- Presses a stack of punched paper flat in a file. It slides on two posts and houses the spring rods that grip them.
- Datum: centre of the bar's top face; y runs along the bar, paper lies below.
- Posts: 4 mm, at y ± 40. Their top ends lean 30° across the bar, which must still lift off over them.
- Paper edge: 12 mm to one side of the post line.
- Two 2 mm rods, 3.5 mm below the top face. They need outward support at y ± 48, with their centres 2.4 mm off the centreline, and anchorage for outward hooks at y ± 53. Spread, they reach 10.1 mm to either side.
- Button: its 7 x 14 mm pad shows through the top and moves from y -18 to 0, pushed with up to 32 N. Its underside reaches 6.2 mm down.
- Grip on the posts: 28 N.
- 500,000 a year.

The rods and the paper edge settle the width between them. The rods need 20.2 mm inside, and half the bar must stay under 12 mm. A channel 23 mm wide in 0.6 mm steel gives 21.8 mm inside and 11.5 mm to each edge. Its flanges are 6.5 mm high, so the button clears the paper by 0.3 mm, and they stiffen the 140 mm length.

Everything else is cut from the same DC01 sheet in a progressive die. Two ears bend down at y ± 48. Each has a slot whose ends support the rods, and a gate below through which they enter. Slots in the flanges take the hooks and leave them room to swing.

The post slots are 10 mm across the bar, so that it can follow the leaning tips. The button's slot is 32 mm long, and its ends stop the 18 mm travel.

The bar is nickel plated, with the burr inside.

The part in CadQuery (millimetres):

```python
"""Compressor bar. A channel that slides on the posts. The rods go up through the gate of each ear, and their hooks out into the flanges."""

import cadquery as cq

PITCH, WIRE = 80, 4  # for ISO 838 punching: holes of 6 mm, 80 mm apart and 12 mm from the edge
RELIEF = 1.4  # width of the cut round a tab
PLAY = 0.2
BAR_L = 140
BAR_W = 23
BAR_H = 6.5
BAR_T = 0.6
BAR_R = 3
POST_SLOT_L, POST_SLOT_W = 10, 4.6
EAR_Y, EAR_W, EAR_H, EAR_WINDOW = 48, 11, 6.3, 9
ROD_D = 2
ROD_DROP = 3.5
HOOK_Y = 53
HOOK_SLOT = 4.5
ROD_PINCH = 0.6
ROD_X = (WIRE + ROD_D) / 2 - ROD_PINCH
PAD_W = 7
PAD_L = 14
BUTTON_TRAVEL = 18

BUTTON_SLOT = (PAD_W + 2 * PLAY, PAD_L + BUTTON_TRAVEL)
EAR_ROOT = EAR_Y - 2.5 * BAR_T  # where the window round an ear begins
EAR_SLOT = (2 * ROD_X + ROD_D, ROD_D + PLAY)

# channel
inside = (
    cq.Workplane("XY", origin=(0, 0, -BAR_H))
    .box(BAR_W - 2 * BAR_T, BAR_L, BAR_H - BAR_T, centered=(True, True, False))
    .edges("|Y and >Z")
    .fillet(BAR_T)
)
bar = (
    cq.Workplane("XY", origin=(0, 0, -BAR_H))
    .box(BAR_W, BAR_L, BAR_H, centered=(True, True, False))
    .edges("|Y and >Z")
    .fillet(2 * BAR_T)
    .cut(inside)
    .edges("|X and <Z")
    .fillet(BAR_R)
)

# openings in the web
post_slots = (
    cq.Workplane("XY")
    .pushPoints([(0, PITCH / 2), (0, -PITCH / 2)])
    .slot2D(POST_SLOT_L, POST_SLOT_W)
    .extrude(-BAR_T)
)
window_y = EAR_ROOT + EAR_WINDOW / 2
ear_windows = (
    cq.Workplane("XY")
    .pushPoints([(0, window_y), (0, -window_y)])
    .rect(EAR_W + 2 * RELIEF, EAR_WINDOW)
    .extrude(-BAR_T)
    .edges("|Z")
    .fillet(0.5)
)
button_slot = (
    cq.Workplane("XY")
    .center(0, -BUTTON_TRAVEL / 2)
    .rect(*BUTTON_SLOT)
    .extrude(-BAR_T)
    .edges("|Z")
    .fillet(1)
)

# slots for the hooks in the flanges
hook_slots = (
    cq.Workplane("YZ")
    .pushPoints([(HOOK_Y, -ROD_DROP), (-HOOK_Y, -ROD_DROP)])
    .slot2D(HOOK_SLOT, ROD_D + PLAY)
    .extrude(BAR_W, both=True)
)
bar = bar.cut(post_slots).cut(ear_windows).cut(button_slot).cut(hook_slots)

# ears, bent down from the web
gate = (
    cq.Workplane("XZ", origin=(0, EAR_Y, 0))
    .moveTo(0, -ROD_DROP)
    .slot2D(*EAR_SLOT)
    .extrude(BAR_T, both=True)
    .moveTo(0, -ROD_DROP - EAR_H / 2)
    .rect(ROD_D + PLAY, EAR_H)
    .extrude(BAR_T, both=True)
)
ear = (
    cq.Workplane("YZ")
    .moveTo(EAR_ROOT, 0)
    .lineTo(EAR_Y - 1.5 * BAR_T, 0)
    .tangentArcPoint((2 * BAR_T, -2 * BAR_T))
    .vLineTo(-EAR_H)
    .hLine(-BAR_T)
    .vLineTo(-2 * BAR_T)
    .tangentArcPoint((-BAR_T, BAR_T))
    .hLineTo(EAR_ROOT)
    .close()
    .extrude(EAR_W / 2, both=True)
    .cut(gate)
)

result = bar.union(ear).union(ear.rotate((0, 0, 0), (0, 0, 1), 180))
```
